A toy robot's head closes from front and back round a ring launcher. This is the front shell, white, 100,000 a year.

- Datum: the plane where the shells part, through the neck's axis. Heights are above the floor.
- At the parting the head spans heights 262.5 to 366. Flat ear faces lie 56.5 mm either side; each ear's 5.4 mm stem crosses the parting at height 308.
- The neck is 25 mm round with flats 22 mm apart. It turns the head, and its flange sits on the head's floor at 265.6, which must carry the robot's 14 N.
- Rings load from above through a 48.5 mm opening, centred 10 mm behind the parting.
- Rear-shell screws (2.6 mm) arrive at x ±43, height 283, 14 mm forward, and x ±50, height 333, 11 mm forward.
- A visor, about 104 x 74 mm, enters from the front. It is screwed from inside at (0, 345), 36.6 mm forward, and (±16, 288.5), 40.6 forward.
- A microphone, 6 x 2.7 mm, listens through the chin at height 275.

All screws come from behind, so none shows on the face. Four bosses of 5.5 mm meet the rear shell's screws, and the visor is screwed from inside. The shell is injection-moulded ABS, 1.8 mm thick, domed to 53 mm in front of the parting.

The visor's opening takes most of the face. Its sides converge toward a point behind the parting, so they leave the mould and guide the visor in from the front. Three ledges, 9 mm wide, stand behind its edge with 2.4 mm screw holes.

The floor is thickened up to height 265.6 round a half-hole for the neck. The hole has the neck's flats, so the neck turns the head without a screw, and its flange lifts on a thick pad, not on the bare wall.

Half-holes for the ears' stems and the ring opening lie in the parting and need no side core. In the chin, a small socket holds the microphone behind a 1.6 mm hole.

The model, in build123d:

```python
"""Head front."""

import math
from bisect import bisect
from functools import cache
from itertools import accumulate
from build123d import *

WALL = 1.8
DRAFT = 0.6
PLAY = 0.2  # of a running fit
HEAD_HALF = ((0, 262.5, 366, -53, 53, 2.8), (10, 262.6, 365.3, -52.6, 52.6, 2.8), (20, 263, 363, -51.4, 51.4, 2.8), (31, 264.3, 358.7, -48.6, 48.6, 2.7), (45, 268, 351, -42.5, 42.5, 2.45), (58, 274.7, 341, -33, 33, 2))
EAR_X = 56.5
EAR_Z = 308
VISOR_HALF = [(0, 349.3), (12.7, 350.9), (27.1, 357.3), (39.3, 353.6), (46.5, 342.5), (50.6, 326.3), (51.8, 312), (49.3, 299), (40.3, 289), (20.5, 285), (0, 283.7)]  # (x, z) at y = -VISOR_Y
VISOR_Y = 40
VISOR_Z = 316
BOSS_D = 5.5
PILOT = 2.1
HEAD_POSTS = [(side * x, z, meet) for side in (-1, 1) for x, z, meet in ((43, 283, -14), (50, 333, -11))]  # (x, z, y where the shells meet)
JOURNAL_D = 25
JOURNAL_FLATS = 22
HEAD_FLOOR = 265.6
MAGAZINE_Y = 10
MAGAZINE_BORE = 48.5
VISOR_LUGS = [(0, 345, -36.6, 353.2), (-16, 288.5, -40.6, 280), (16, 288.5, -40.6, 280)]  # (x, z, y of the seat, z of the root)
MIC_D, MIC_H, MIC_Y, MIC_Z = 6, 2.7, -33, 275  # behind the hole in the chin
X, Y, Z = Vector(1, 0, 0), Vector(0, 1, 0), Vector(0, 0, 1)
CUT = Mode.SUBTRACT
BOTH = (-1, 1)
FRONT, BACK = BOTH
UPRIGHT = Plane((0, 0, 0), x_dir=Z, z_dir=Y)  # rows (z, x0, x1, y0, y1), parted front from back
ACROSS = Plane((0, 0, 0), x_dir=X, z_dir=-Y)  # rows (x, z0, z1, -y1, -y0), parted front from back


def point(axis, along, u, v):
    """A place by its height along an axis and its two other coordinates, in the order x, y, z."""
    return Vector(along, u, v) if axis.X else Vector(u, along, v) if axis.Y else Vector(u, v, along)


def paired(half):
    """A symmetric outline from its right half."""
    return [*half, *((-u, v) for u, v in half[::-1] if u)]


def peg(axis, root, tip, at, d, draft=DRAFT):
    """A pin, boss or bore along an axis, d across at its root; a negative draft widens it toward its tip."""
    place, length = Plane(point(axis, root, *at), z_dir=axis * math.copysign(1, tip - root)), abs(tip - root)
    return Solid.make_cone(d / 2, d / 2 - length * math.tan(math.radians(draft)), length, place) if draft else Solid.make_cylinder(d / 2, length, place)


def inset(outline, by):
    """An outline moved inward."""
    turn = math.copysign(1, sum(a[0] * b[1] - b[0] * a[1] for a, b in zip(outline, [*outline[1:], outline[0]])))
    moved = []
    for k, here in enumerate(outline):
        a, b = (Vector(*here) - Vector(*outline[k - 1])).normalized(), (Vector(*outline[(k + 1) % len(outline)]) - Vector(*here)).normalized()
        shift = Z.cross(a + b) * (turn * by / max(1 + a.dot(b), 0.3))
        moved.append((here[0] + shift.X, here[1] + shift.Y))
    return moved


def contour(axis, along, outline, corners=None, like=None):
    """A closed outline across an axis. With corners, curves run through the points between those named; like: the outline whose spacing it shares."""
    points, like = [point(axis, along, *p) for p in outline], like or outline
    if corners is None:
        return Wire.make_polygon(points)
    if not corners:
        return Wire([Edge.make_spline(points, periodic=True, parameters=[0, *accumulate(math.dist(a, b) for a, b in zip(like, [*like[1:], like[0]]))])])
    runs = [range(a, b + 1) for a, b in zip(corners, [*corners[1:], corners[0] + len(points)])]
    return Wire([Edge.make_spline([points[k % len(points)] for k in run]) if len(run) > 2 else Edge.make_line(points[run[0]], points[run[1] % len(points)]) for run in runs])


def prism(axis, root, tip, outline, draft=DRAFT, corners=None):
    """An outline drawn along an axis, narrowing toward its tip."""
    if not draft:
        return Solid.extrude(Face(contour(axis, root, outline, corners)), axis * (tip - root))
    narrow = inset(outline, abs(tip - root) * math.tan(math.radians(draft)))
    ends = [contour(axis, root, outline, corners), contour(axis, tip, narrow, corners, outline)]
    if corners is not None:
        return Solid.make_loft(ends, ruled=True)
    a, b = ([point(axis, h, *p) for p in flat] for h, flat in ((root, outline), (tip, narrow)))
    sides = [Face(Wire.make_polygon([a[k - 1], a[k], b[k], b[k - 1]])) for k in range(len(a))]
    return Solid(Shell([*sides, *map(Face, ends)])).fix()


def rib(axis, root, tip, u0, u1, v0, v1, draft=DRAFT):
    """A wall or pocket of four sides along an axis, at size at its root."""
    return prism(axis, root, tip, [(u0, v0), (u1, v0), (u1, v1), (u0, v1)], draft)


def section(x, y0, y1, z0, z1, n, mid, slope, side):
    """The outline across X at x: y0 to y1 wide at height mid, z0 to z1 high. n: 2 an ellipse, 3 full; both halves lean in from mid by slope."""
    y, half, edges = (y0 + y1) / 2, (y1 - y0) / 2, []
    for high, power in zip((z1 - mid, z0 - mid), n):
        lean = min(slope * abs(high), 0.6 * half)
        turns = [k * math.pi / 120 for k in range(121)]
        rise = [abs(math.sin(t)) ** (2 / power) if 0 < k < 120 else 0 for k, t in enumerate(turns)]
        fine = [(x, y + (half - lean * r) * math.copysign(abs(math.cos(t)) ** (2 / power), math.cos(t)), mid + high * r) for t, r in zip(turns, rise)]
        run = [0, *accumulate(map(math.dist, fine, fine[1:]))]
        spots = [(bisect(run, s := run[-1] * k / 10) - 1, s) for k in range(1, 10)]
        points = [Vector(fine[0]), *(Vector(fine[i]) + (Vector(fine[i + 1]) - Vector(fine[i])) * ((s - run[i]) / (run[i + 1] - run[i])) for i, s in spots), Vector(fine[-1])]
        ways = [Vector(0, -lean, way * high).normalized() * (run[-1] / 10) for way in (1, -1)]
        edges.append(Edge.make_spline(points, ways, parameters=list(range(11)), scale=False))
    return Wire([edges[side < 0], Edge.make_line((x, y0, mid), (x, y1, mid))] if side else edges)


def rounded(row, depth):
    """Rows that close an end in a dome over depth."""
    x, y0, y1, z0, z1, n, mid = row
    y = (y0 + y1) / 2
    return [(x + depth * (0.88 * (1 - math.sqrt(1 - f * f)) + 0.12 * f), y + (y0 - y) * f, y + (y1 - y) * f, mid + (z0 - mid) * f, mid + (z1 - mid) * f, n, mid) for f in (0.04, 0.12, 0.2, 0.3, 0.4, 0.5, 0.6, 0.7, 0.8, 0.87, 0.93, 0.97, 0.99, 1)]


def even(rows, count):
    """Rows at even steps, on curves that pass through the given ones and never overshoot them."""
    flat = [(*r[:5], *(r[5] if isinstance(r[5], tuple) else (r[5], r[5])), r[6]) for r in rows]
    steps = [math.hypot(b[0] - a[0], max(abs(v - u) for u, v in zip(a[1:5], b[1:5]))) for a, b in zip(flat, flat[1:])]
    rates = [[(v - u) / h for u, v in zip(a, b)] for a, b, h in zip(flat, flat[1:], steps)]
    slopes = [rates[0], *([2 * p * q / (p + q) if p * q > 0 else 0 for p, q in zip(a, b)] for a, b in zip(rates, rates[1:])), rates[-1]]
    out = []
    for i in range(count):
        s, k = i * sum(steps) / (count - 1), 0
        while k < len(steps) - 1 and s > steps[k]:
            s, k = s - steps[k], k + 1
        t, h = s / steps[k], steps[k]
        r = [(1 + 2 * t) * (1 - t) ** 2 * a + t * (1 - t) ** 2 * h * p + t * t * (3 - 2 * t) * b + t * t * (t - 1) * h * q for a, b, p, q in zip(flat[k], flat[k + 1], slopes[k], slopes[k + 1])]
        out.append((*r[:5], (r[5], r[6]), r[7]))
    return out


@cache
def skin(rows, wall=0.0, side=0, at=UPRIGHT, start=0, end=0, count=14, draft=2.0):
    """A smooth solid through rows (x, y0, y1, z0, z1, n[, mid]) on the plane at, or what lies a wall inside it. start, end: the depth of a dome that closes that end.
    side gives one half; a half that is a wall inside reaches past the parting and past an open end, so that a shell is the one less the other."""
    rows = [(*r[:6], r[6] if len(r) > 6 else 0) for r in rows]
    if wall:
        near = [(rows[max(k - 1, 0)], rows[min(k + 1, len(rows) - 1)]) for k in range(len(rows))]
        rows = [(r[0], *(r[i] + wall * math.hypot(1, (b[i] - a[i]) / (b[0] - a[0])) * (1 if i % 2 else -1) for i in range(1, 5)), *r[5:]) for r, (a, b) in zip(rows, near)]
    for way, depth in ((1, start), (-1, end)):
        first, *rest = rows[::way]
        first = (first[0] + way * (wall if depth else -abs(wall) / 8), *first[1:])
        rows = [*(rounded(first, way * (depth - wall)) if depth else [first]), *rest][::way]
    rows = [(*r[:6], r[6] - side * abs(wall) / 8) for r in even(rows, count)]
    near = [(rows[max(k - 1, 0)], rows[min(k + 1, len(rows) - 1)]) for k in range(len(rows))]
    steep = [min(math.hypot(1, max(abs(b[1] - a[1]), abs(b[2] - a[2])) / (b[0] - a[0])), 3) for a, b in near]
    return Solid.make_loft([at * section(*r, math.tan(math.radians(draft)) * s, side) for r, s in zip(rows, steep)])


def boss(axis, tip, root, at, d=BOSS_D, pilot=PILOT):
    """A boss for a tapping screw, cored down to its root."""
    return peg(axis, tip, root, at, d, -DRAFT) - peg(axis, tip, root, at, pilot + 0.05, 0.5)


def bosses(axis, posts, way, reach=32):
    """The bosses of a shell whose screws come from the side way."""
    return [boss(axis, meet, meet - way * reach, at) for *at, meet in posts]


def head_skin(wall, side=0):
    rows = (*((-x, *rest) for x, *rest in HEAD_HALF[:0:-1]), *HEAD_HALF)
    return skin(rows, wall, -side, ACROSS, count=13)


@cache
def head_body(wall, side):
    """Flat at each end, where the ears lie."""
    return head_skin(wall, side) & rib(Y, -side * 2, side * 60, wall - EAR_X, EAR_X - wall, 250, 380)


def visor_outline(margin=0):
    outline = inset(paired(VISOR_HALF), -margin)
    return Solid.make_loft([contour(Y, y, [(x * size, VISOR_Z + (z - VISOR_Z) * size) for x, z in outline], [2, len(outline) - 2]) for y in (-60, -20) for size in [(VISOR_Y - y) / (2 * VISOR_Y)]], ruled=True)


MAGAZINE_AT = (0, MAGAZINE_Y)


def head_notches(side, grow=0):
    """The seats of neck and ears, and the magazine's mouth."""
    r = MAGAZINE_BORE / 2 + grow
    neck = peg(Z, 258, HEAD_FLOOR + 1, (0, 0), JOURNAL_D + 0.1 + 2 * grow, 0) & rib(Y, -side, side * 20, -JOURNAL_FLATS / 2 - 0.12 - grow, JOURNAL_FLATS / 2 + 0.12 + grow, 255, 270)
    mouth = peg(Z, 354, 372, MAGAZINE_AT, 2 * r, 0)
    if side == BACK:
        mouth += prism(Z, 354, 372, paired([(r + 0.2, -1), (r, MAGAZINE_Y)]), 0)
    return [neck, mouth, *(peg(X, way * 52, way * 60, (0, EAR_Z), BOSS_D + PLAY + 2 * grow, 0) for way in BOTH)]


def head_floor(side):
    return rib(Y, 0, side * 17, -17, 17, 260, HEAD_FLOOR, -0.55)


def lug(x, z, root, back, front, less=0):
    """A ledge behind the visor's opening, which the visor's boss is screwed to."""
    return rib(Y, back, front, x - 4.5 + less, x + 4.5 - less, root, z + math.copysign(4.2 - less, z - root))


def visor_window(grow=0):
    return visor_outline(0.12 + grow) - [lug(x, z, root - math.copysign(5, z - root), -19, seat + grow, grow) for x, z, seat, root in VISOR_LUGS]


mic = (0, MIC_Z)
socket = peg(Y, MIC_Y + MIC_H, -45, mic, MIC_D + 2.6, -DRAFT) - [peg(Y, MIC_Y + MIC_H, MIC_Y, mic, MIC_D + 0.1, 0), peg(Y, MIC_Y, -45, mic, MIC_D - 1.6)]
inside = [*bosses(Y, HEAD_POSTS, 1), head_floor(FRONT), socket, *(lug(x, z, root, -55, seat + WALL, -0.3) for x, z, seat, root in VISOR_LUGS)]
inside += [rib(Y, meet - 1, -40, math.copysign(abs(x) + 2, x), math.copysign(EAR_X, x), z - 1, z + 1, -DRAFT) for x, z, meet in HEAD_POSTS if z > EAR_Z]
with BuildPart() as shell:
    add(head_body(0, FRONT))
    add(head_body(WALL, FRONT) - inside, mode=CUT)
    add([*head_notches(FRONT), visor_window(), peg(Y, MIC_Y, -50, mic, 1.6, 0)], mode=CUT)
    add([peg(Y, seat - 1, seat + 3, (x, z), 2.4, 0) for x, z, seat, _ in VISOR_LUGS], mode=CUT)

result = shell.part
```
